To release a dolly, someone pulls a hand lever on the tractor's hitch, and two links lift the hitch pin. Design that lever, without its handle.

Datum: the pivot, and the line from it to the link pin with the lever down. Angles count against the lifting direction.

- Pivot: a 16 mm pin between two lugs, 16 mm apart.
- Link pin: 16 mm, 182.8 mm from the pivot, between links also 16 mm apart.
- Lift: 68°.
- A fixed plunger with a 5 mm pin stands 24 mm from the pivot at 12°. It must lock the lever down and fully up.
- A fixed round stop, 12 mm thick, stands 41.2 mm from the pivot at 73°. The lever must meet it at 68° and clear it before.
- A bar handle stands on the upper edge, with feet 55 and 165 mm from the pivot, 30 mm above the line.
- Load: a 400 N pull by hand, 165 mm out.
- Outdoors; 60 a year.

Everything happens in one plane, so the lever is a flat profile, laser-cut from 15 mm S355. In the 16 mm gaps that leaves 0.5 mm on each side. The two 16 mm pin holes are reamed, as the lever turns on them.

Round the pivot the profile swells to a 66 mm disc. It carries two plunger holes at 24 mm radius, 68° apart, one for each locked position. They are drilled, as a laser cuts no clean hole so small through 15 mm plate. They are 5.6 mm wide for the 5 mm pin, so the plunger drops in easily; the link end can then move about 2 mm either way.

A tail runs 60 mm behind the pivot. At 68° its lower edge, 20 mm below the lever's line, lands on the stop. Until then the disc passes the stop with 2 mm to spare. A 400 N pull at 165 mm presses the tail on the stop, 32 mm out, with 2.1 kN.

The upper edge is straight and 30 mm above the line, to take both feet of the handle.

The part in FreeCAD (millimetres):

```python
"""Hitch lever."""

import math
import FreeCAD as App
import Part
from FreeCAD import Vector

UP = Vector(0, 0, 1)
LEVER_PIVOT = (-525, 795)
LEVER_END = (-678, 695)
LEVER_LIFT = 68
PLUNGER_R = 24
PLUNGER_TURN = -12
PLUNGER_D = 5
PIN_D = 16
LUG_T = 15


def polar(radius, degrees):
    return radius * math.cos(math.radians(degrees)), radius * math.sin(math.radians(degrees))


def ring_of(corners):
    """A closed wire through (point, radius) corners."""
    arcs = []
    for k, (point, radius) in enumerate(corners):
        back = (corners[k - 1][0] - point).normalize()
        on = (corners[(k + 1) % len(corners)][0] - point).normalize()
        half = back.getAngle(on) / 2
        run = radius / math.tan(half)
        middle = point + (back + on).normalize() * (radius / math.sin(half) - radius)
        arcs.append((point + back * run, middle, point + on * run))
    edges = []
    for k, (start, middle, end) in enumerate(arcs):
        edges.append(Part.LineSegment(arcs[k - 1][2], start).toShape())
        edges.append(Part.Arc(start, middle, end).toShape())
    return Part.Wire(edges)


def sketch(corners, z):
    """A face at height z from its corners (u, v, rounding radius)."""
    return Part.Face(ring_of([(Vector(u, v, z), r) for u, v, r in corners]))


def holes(points, diameter, depth):
    return [Part.makeCylinder(diameter / 2, depth, Vector(*p), UP) for p in points]


LEVER_LENGTH = math.dist(LEVER_PIVOT, LEVER_END)
LEVER_BACK = 30
LEVER_BELLY = 20
LEVER_TAIL = 60

lever = sketch([(-LEVER_TAIL, -LEVER_BELLY, 10), (LEVER_LENGTH + 20, -LEVER_BELLY, 19),
                (LEVER_LENGTH + 20, LEVER_BACK, 19), (-12, LEVER_BACK, 25),
                (-LEVER_TAIL, 0, 10)], -LUG_T / 2).extrude(UP * LUG_T)
boss = Part.makeCylinder(PLUNGER_R + 9, LUG_T, Vector(0, 0, -LUG_T / 2), UP)
lever = lever.fuse(boss).removeSplitter()
lever = lever.cut(holes([(x, 0, -LUG_T) for x in (0, LEVER_LENGTH)], PIN_D, 2 * LUG_T))
lever = lever.cut(holes([(*polar(PLUNGER_R, PLUNGER_TURN - turn), -LUG_T) for turn in (0, LEVER_LIFT)],
                        PLUNGER_D + 0.6, 2 * LUG_T))

result = lever.removeSplitter()
Part.show(result)
```
